I need the arm that links a swivel to its trailing wheel, at the right front of a field robot. Datum: the swivel's axis at ground level, x to the robot's right, y forward, z up.

The swivel's pin stands on this part at z 109.8, with a 14 mm collar above and a 16 mm long M8 stud downward; its nut needs 9.2 mm below. The wheel is 100 mm across and 26 wide, centred at x 0, y −35, z 50. It's held from its left only, by a pin with the same collar and stud, whose collar seats at x −17.5. Nothing may rise above z 112 beside the pin.

It turns endlessly. Take 120 N upward on the wheel together with 50 N sideways at the ground. Mud, rain and fertiliser. Five a year.

One sheet with one bend does this, with no weld to rust or warp: 304 stainless, laser cut, bent and drilled.

The worst place is near the bend. The side load gives 50 × 105 = 5,250 N mm and the wheel's offset 120 × 20 = 2,400. On a section 30 wide and 4.76 thick (113 mm³) that is about 68 MPa in bending. The trail also twists the tab, by 120 × 35 = 4,200 N mm or about 21 MPa of shear. Together they come to √(68² + 3 × 21²), about 77 MPa, against some 215 at yield. A 3 mm sheet would reach 190 and feel springy.

The top tab lies between z 105 and 109.8, so the swivel's nut ends at 95.8 and its stud at 93.8, above the wheel where it passes below. The leg's inner face at x −17.5 leaves 4.5 mm to the wheel. From the tab the leg slants back to the axle, which gives the 35 mm trail. The inside bend radius is 5, and both stud holes are 8.2. Corners are rounded, because this part sweeps past grass and ankles.

CAD program (FreeCAD, mm):

```python
"""Right caster fork."""

import math
import FreeCAD as App
import Part
from FreeCAD import Vector

TRAIL = 35
CASTER_R = 50
FORK_T, FORK_R, FORK_Z, FORK_LEG_X, FORK_TOP_HALF, FORK_END_R, FORK_HOLE = 4.76, 5, 105, 17.5, 15, 12, 8.2


def rounded(corners):
    """The face inside corners (point, radius)."""
    stops = []
    for before, here, after in zip(corners[-1:] + corners[:-1], corners, corners[1:] + corners[:1]):
        point, radius = here
        a, b = (point - before[0]).normalize(), (after[0] - point).normalize()
        turn = a.getAngle(b)
        run, rise = radius * math.tan(turn / 2), radius * (1 / math.cos(turn / 2) - 1)
        stops.append([point - a * run, point + (b - a).normalize() * rise, point + b * run] if radius else [point])
    edges = []
    for here, after in zip(stops, stops[1:] + stops[:1]):
        if len(here) > 1:
            edges.append(Part.Arc(*here).toShape())
        edges.append(Part.LineSegment(here[-1], after[0]).toShape())
    return Part.Face(Part.Wire(edges))


def fork_leg(top):
    """The leg's outline as (y, z, radius)."""
    knee, toe = FORK_Z - 14, CASTER_R - FORK_END_R
    return [
        (-TRAIL - FORK_END_R - 6, toe, 9),
        (-TRAIL + FORK_END_R - 3, toe, 12),
        (FORK_TOP_HALF, knee, 10),
        (FORK_TOP_HALF, top, 0),
        (-FORK_TOP_HALF, top, 0),
        (-FORK_TOP_HALF, knee, 10),
        (-TRAIL - FORK_END_R - 6, CASTER_R + 4, 9),
    ]


inner, outer, top = -FORK_LEG_X, -FORK_LEG_X - FORK_T, FORK_Z + FORK_T
section = [
    (FORK_END_R, FORK_Z, 0),
    (FORK_END_R, top, 0),
    (outer, top, FORK_R + FORK_T),
    (outer, CASTER_R - 2 * FORK_END_R, 0),
    (inner, CASTER_R - 2 * FORK_END_R, 0),
    (inner, FORK_Z, FORK_R),
]
bracket = rounded([(Vector(x, -60, z), r) for x, z, r in section]).extrude(Vector(0, 120, 0))
leg = rounded([(Vector(-30, y, z), r) for y, z, r in fork_leg(top + 1)]).extrude(Vector(60, 0, 0))
part = bracket.common(leg)

# the two upright edges at the free end of the top plate
ends = [e for e in part.Edges if abs(e.CenterOfMass.x - FORK_END_R) < 0.01 and abs(e.Length - FORK_T) < 0.01]
part = part.makeFillet(FORK_END_R - 2, ends)

part = part.cut(Part.makeCylinder(FORK_HOLE / 2, FORK_T, Vector(0, 0, FORK_Z)))
part = part.cut(Part.makeCylinder(FORK_HOLE / 2, FORK_T, Vector(outer, -TRAIL, CASTER_R), Vector(1, 0, 0)))

result = part
Part.show(result)
```
